For a painted framed door we need the upright on the hinge side; 20,000 a year, two per cabinet. The same piece must serve left and right doors.

Datum: mid-length, hinge edge, front face.

The door hangs in an opening 385 mm high with 3 mm gaps. Rails 18 thick and 46 high meet the inner edge at both ends, with tenons 5.9 thick and 9.5 long at mid-thickness. Between them a loose panel with a 5.5 mm tongue reaches 8 mm into the stile, and it may swell 1.5 mm on each side. Two hinge leaves lie on the front face, 103 mm above and below the middle. Each takes 3 x 16 screws through 2 mm of steel: one 16.25 mm from the edge, two 26.25 mm from it and 10 mm above and below the leaf's centre.

A child hanging on the open door pulls the upper leaf sideways with 315 N. Rooms go from dry to damp each year.

One groove does two jobs here: 6 mm wide and 10 mm deep along the whole inner edge, it takes the rails' tenons at the ends and the panel's tongue between them. The panel reaches 8 mm in and keeps 2 mm to swell. Because the groove runs through, it is cut in one pass with a disc cutter.

The section is 46 x 18 mm in pine. The groove then has 6 mm lips, and the inner hinge screws stay 8.25 mm clear of it. The length is 385 less two gaps, 379 mm.

The 315 N lies along the door's face, so it shears the three screws of a leaf with about 105 N each. Their 2 mm pilots are 14.5 mm deep and stop 3.5 mm short of the back. The hole pattern is the same above and below the middle, so the stile can be turned over for the other door.

CAD program (FreeCAD, mm):

```python
"""Hinge stile, lying along x.

The origin is at mid-length in the middle of the section, not at the brief's datum:
the hinge edge is at z = -23 and the front face at y = -9.
"""

import FreeCAD as App
import Part
from FreeCAD import Vector

STRIP_W, STRIP_T, EASE = 46, 18, 1.5  # the moulded strip of posts, rails and door frames
SHELF_Z, FLOOR_Z = 528, 97  # upper faces
GAP, HINGE_GAP = 3, 2.5
DOOR_H = SHELF_Z - STRIP_W - FLOOR_Z - 2 * GAP
GROOVE_W, GROOVE_D = 6, 10
LEAF_T = 2
LEAF_HOLES = [(0, -17.5), (-10, -27.5), (10, -27.5)]
HINGE_PITCH = 206
FITTING_SCREW = (3, 16)
PILOT, PILOT_ROOM = {3: 2, 3.5: 2.3, 4: 2.6}, 0.5

d, length = FITTING_SCREW
hinge_z = -(STRIP_W + HINGE_GAP) / 2  # middle of the gap between stile and post
holes = [(end * HINGE_PITCH / 2 + x, hinge_z - y) for end in (-1, 1) for x, y in LEAF_HOLES]

strip = Part.makeBox(DOOR_H, STRIP_T, STRIP_W, Vector(-DOOR_H / 2, -STRIP_T / 2, -STRIP_W / 2))
strip = strip.makeFillet(EASE, [e for e in strip.Edges if e.BoundBox.XLength > DOOR_H / 2])
pilots = [
    Part.makeCylinder(
        PILOT[d] / 2, length - LEAF_T + PILOT_ROOM, Vector(x, -STRIP_T / 2, z), Vector(0, 1, 0)
    )
    for x, z in holes
]
groove = Part.makeBox(
    DOOR_H, GROOVE_W, 2 * GROOVE_D, Vector(-DOOR_H / 2, -GROOVE_W / 2, STRIP_W / 2 - GROOVE_D)
)

result = strip.cut(pilots + [groove])
Part.show(result)
```
